We need the plate that a fitter screws to a level shelf or ceiling before hanging a camera head on it. Four 4 mm countersunk screws on an 80 mm circle hold it, at 65° and every 90° from there.

Angles run anticlockwise from the head's lock screw in its locked place; heights from the surface, in mm. The head's underside is flat at 5.3 out to radius 49.7. Its rim, radii 58–60, stands on the surface. A ring wall, radii 22.6–24.8, hangs down to 0.4. On it are four catches out to radius 29.2, heights 0.4–2.7, each 28° wide, at 60, 160, 255 and 335°. The head is offered up 32° anticlockwise of that and turned clockwise to lock. The 2.2 mm lock screw then comes in radially at height 2.65, its tip at radius 44.8.

Hung, the head pulls with 24 N and 1.03 N m. It must not rattle or go on the wrong way. Indoor use, 20,000 a year.

The catches need a lip to hook under. It runs from bore radius 25.2 to a groove at 29.5 and is 2.3 mm thick, which suits moulded ABS at 25 N on the worst catch. Its underside is 2.6 mm above the surface and the catches' tops are at 2.7, so locking draws the head's rim down and takes out the rattle. A short ramp, 0.6 mm high, leads each catch in.

One end wall stops the twist at the locked place, and another bars the wrong direction. A pointer shows where the lock screw starts.

The screw runs 4.4 mm into a fork with a 2.6 mm slot. The fork is roofed, so the screw also holds the head up if a catch lets go.

Lugs 17 mm wide and 4 mm thick carry the countersinks, so the heads stay below the deck. The core forms the groove through the open underside.

The part in CadQuery (millimetres):

```python
"""Mounting plate. Screwed to a level shelf, arm or ceiling first. The head is set on with its lock screw toward the pointer, turned clockwise by its ring and locked;
the camera goes on last.

The plate's underside, which lies on the surface, is at z = 0.1 here, so the plate's heights in this program are 0.1 more than from the surface.
The lock screw comes in along +x."""

import math
import cadquery as cq


def sin(angle):
    return math.sin(math.radians(angle))


def cos(angle):
    return math.cos(math.radians(angle))


def tan(angle):
    return math.tan(math.radians(angle))


def polar(radius, angle, aside=0.0):
    """The point at a radius and an angle, moved anticlockwise by aside."""
    return (radius * cos(angle) - aside * sin(angle), radius * sin(angle) + aside * cos(angle))


WALL = 2
DRAFT = 1
RIB_DRAFT = 0.6
LEAD_IN = 0.3
BASE_D = 120
RING_H = 5.3
BAYONET_TURN = 32
CATCH_ANGLES = (60, 160, 255, 335)  # uneven, so the head enters one way only
CATCH_SPAN = 28
CATCH_TOP = 2.7
LOCK_ANGLE = -20  # the lock screw's angle on the whole product; in this program it lies along +x
LOCK_Z = RING_H / 2
LOCK_PROUD = 0.8
LOCK_D = 2.2
LOCK_L = 16
LOCK_TIP_R = BASE_D / 2 + LOCK_PROUD - LOCK_L
PLATE_Z, PLATE_TOP = 0.1, 5  # on the surface the lip lies PLATE_Z lower than the catches' tops, so the bayonet draws the head's rim on to the shelf
PLATE_BORE_R, GROOVE_R, PLATE_R = 25.2, 29.5, 32
ENTRY_SPAN, GROOVE_END, RAMP_H, RAMP_L = 30, 4.5, 0.6, 2.5
FORK_R, FORK_W, FORK_GAP = 49.2, 7, 2.6  # roofed over the lock screw, which is thus a second hold
MOUNT_PCD, MOUNT_HOLE_D, MOUNT_SINK_D, MOUNT_LUG_W, MOUNT_LUG_T = 80, 4.5, 9.4, 17, 4  # ISO 15065 countersinks for four 4 mm screws
POINTER_L = 7


def fan(inner, outer, span, middle=0.0):
    """The outline of a piece of a ring."""
    a, b = middle - span / 2, middle + span / 2
    return (
        cq.Workplane("XY")
        .moveTo(*polar(outer, a))
        .threePointArc(polar(outer, middle), polar(outer, b))
        .lineTo(*polar(inner, b))
        .threePointArc(polar(inner, middle), polar(inner, a))
        .close()
        .val()
    )


def turned(*points):
    """A solid of revolution about z from (radius, z) points."""
    return cq.Workplane("XZ").polyline(points).close().revolve(360, (0, 0, 0), (0, 1, 0))


def bayonet_entries():
    """The gaps in the mounting plate's lip, through which the catches enter."""
    entries = []
    for angle in CATCH_ANGLES:
        outline = fan(PLATE_BORE_R - 1, GROOVE_R, ENTRY_SPAN, angle + BAYONET_TURN)
        wider = outline.offset2D((PLATE_TOP - CATCH_TOP) * tan(5 * DRAFT), "intersection")[0]
        entries.append(
            cq.Solid.makeLoft([
                outline.moved(cq.Location((0, 0, CATCH_TOP))),
                wider.moved(cq.Location((0, 0, PLATE_TOP))),
            ])
        )
    return cq.Workplane("XY").newObject(entries)


def fork_hollows():
    """The fork's slot, on whose floor the lock screw's tip bears as a set screw does, and the hollow behind it."""
    hollows = cq.Workplane("XY")
    for start, end in ((LOCK_TIP_R, FORK_R + 1), (PLATE_R, LOCK_TIP_R - WALL)):
        hollows = hollows.add(
            cq.Workplane("XY", origin=(start, 0, PLATE_Z))
            .rect(end - start, FORK_GAP, centered=(False, True))
            .extrude(LOCK_Z + LOCK_D / 2 + 0.05 - PLATE_Z, taper=RIB_DRAFT)
        )
    return hollows


lean = PLATE_TOP * tan(DRAFT)
plate = turned((GROOVE_R, PLATE_Z), (PLATE_R, PLATE_Z), (PLATE_R - lean, PLATE_TOP), (PLATE_BORE_R + LEAD_IN, PLATE_TOP), (PLATE_BORE_R, CATCH_TOP), (GROOVE_R, CATCH_TOP))

ends = cq.Sketch()  # one end wall stops the twist at the lock screw's fork, the other bars the wrong way
for angle in CATCH_ANGLES:
    for middle in (angle - (CATCH_SPAN + GROOVE_END) / 2, angle + BAYONET_TURN + (ENTRY_SPAN + GROOVE_END) / 2):
        ends = ends.face(fan(PLATE_BORE_R, GROOVE_R + 1, GROOVE_END, middle))
plate = plate.union(
    cq.Workplane("XY", origin=(0, 0, PLATE_Z)).placeSketch(ends).extrude(CATCH_TOP - PLATE_Z)
)
plate = plate.cut(bayonet_entries())

for angle in CATCH_ANGLES:  # a ramp leads each catch under the lip
    ramp = (
        cq.Workplane("YZ")
        .workplane(offset=PLATE_BORE_R - 1)
        .polyline([(-RAMP_L, CATCH_TOP), (0, CATCH_TOP), (0, CATCH_TOP + RAMP_H)])
        .close()
        .extrude(GROOVE_R - PLATE_BORE_R + 0.85)
        .rotate((0, 0, 0), (0, 0, 1), angle + BAYONET_TURN - ENTRY_SPAN / 2)
    )
    plate = plate.cut(ramp)

tie = (  # ties the fork to the nearest lug
    cq.Workplane("XY")
    .add(fan(GROOVE_R, LOCK_TIP_R - WALL, 45 + LOCK_ANGLE, (-45 - LOCK_ANGLE) / 2))
    .toPending()
    .extrude(MOUNT_LUG_T)
)
lug_outlines = (
    cq.Workplane("XY")
    .polarArray((PLATE_BORE_R + MOUNT_PCD / 2) / 2, 45 - LOCK_ANGLE, 360, 4)
    .slot2D(MOUNT_PCD / 2 - PLATE_BORE_R + MOUNT_LUG_W, MOUNT_LUG_W)
    .extrude(MOUNT_LUG_T)
    .union(tie)
    .faces("<Z")
    .wires()
)
lugs = (
    cq.Workplane("XY")
    .add(lug_outlines.vals())
    .toPending()
    .extrude(MOUNT_LUG_T, taper=DRAFT)
    .translate((0, 0, PLATE_Z))
)
fork = (
    cq.Workplane("XY", origin=(0, 0, PLATE_Z))
    .rect(FORK_R, FORK_W, centered=(False, True))
    .extrude(PLATE_TOP - PLATE_Z, taper=DRAFT)
)
pointer = (
    cq.Workplane("XY", origin=(0, 0, PLATE_Z))
    .polyline([polar(r, BAYONET_TURN, aside) for r, aside in ((GROOVE_R, -4), (PLATE_R + POINTER_L, -0.4), (PLATE_R + POINTER_L, 0.4), (GROOVE_R, 4))])
    .close()
    .extrude(WALL)
)
lugs = lugs.union(fork).union(pointer).cut(cq.Workplane("XY").circle(GROOVE_R + 1).extrude(2 * PLATE_TOP))

plate = plate.union(lugs).cut(fork_hollows())
plate = (
    plate.copyWorkplane(cq.Workplane("XY", origin=(0, 0, PLATE_Z + MOUNT_LUG_T)))
    .polarArray(MOUNT_PCD / 2, 45 - LOCK_ANGLE, 360, 4)
    .cskHole(MOUNT_HOLE_D, MOUNT_SINK_D, 90)
)

result = plate
```
